The control panel of an outdoor welding machine has a graphic display behind an opening. This part keeps rain and dirt off the display, and the operator reads through it. Positions are from the middle of the opening, in mm.

- Opening: 74 x 46, through the panel and the flat keypad foil on it.
- The part lies on the foil's smooth surface. The display's face is 0.5 below that surface.
- Keys begin 35 below the middle and 57 to its left.
- It mustn't come loose in rain, or when the panel is wiped.
- Nothing presses on it but fingers.
- 150 a year.

A flat clear pane is enough, provided that its joint runs unbroken round the opening. I make it 86 x 58 mm, so it overlaps the foil by 6 mm on every side. That gives room for a continuous bond, with no screw holes to leak. The lower edge ends 6 mm short of the nearest keys.

Acrylic is clear, stands daylight well and cuts with a polished edge on the laser. A thickness of 1.5 mm keeps the pane low on the panel. The corners are rounded to 4 mm, so that a cloth or glove doesn't catch them and start to peel the bond.

At 150 a year, cutting from sheet needs no tool.

The part in OpenSCAD (millimetres):

```openscad
// Display window. Bonded to the keypad all round; it keeps rain off the display.

$fn = 96;

WINDOW_W = 86;
WINDOW_L = 58;
WINDOW_T = 1.5;
CORNER_R = 4;

module oblong(w, l, r) {
    offset(r = r)
        square([w - 2 * r, l - 2 * r], center = true);
}

linear_extrude(height = WINDOW_T)
    oblong(WINDOW_W, WINDOW_L, CORNER_R);
```
